- Job: press a soft battery pack down into its box when the lid of a small fighting robot is closed, with nothing hard touching the pack.
- Above: the lid's underside, falling 12° to the rear. Below: the pack's level top, 20 mm fore and aft by 42 mm wide.
- Datum: the pack's centre. The pad sits 1 mm behind it and 10 mm to one side; there the gap is 5.05 mm high.
- Lid ribs stand 15.25 mm to each side of the pack's centre line; cross beams leave about 22 mm fore and aft.
- A hard landing pushes the pack up with 10 N, shared by two pads.
- 10 a year.

The gap is a wedge, so the pad is one too: its top slopes 12° and its underside is level, which spreads the pressure over the whole face. Foam is soft enough for a pouch pack.

At its middle the pad is 6 mm high in a 5.05 mm gap, so closing the lid squeezes it by about 1 mm and takes up the play. It is 16 mm long, inside the pack's 20 mm, and 10 mm wide, which clears the lid's rib by 0.25 mm.

The width is the thickness of the sheet: the wedge profile is cut from 10 mm foam and the pad is fitted on its edge, so no sloping cut is needed. In a landing, 5 N on 160 mm² is about 0.03 MPa.

The part in CadQuery (millimetres):

```python
"""Lid pad."""

from math import radians, tan
import cadquery as cq

ROOF_SLOPE = 12
LID_PAD_L = 16
LID_PAD_H = 6
LID_PAD_T = 10


def lid_pad_corners():
    """A wedge: the roof's slope on top, level below; the middle of its top is the origin."""
    x, drop = LID_PAD_L / 2, LID_PAD_L / 2 * tan(radians(ROOF_SLOPE))
    return [(-x, drop), (-x, -LID_PAD_H), (x, -LID_PAD_H), (x, -drop)]


result = cq.Workplane("XY").polyline(lid_pad_corners()).close().extrude(LID_PAD_T)
```
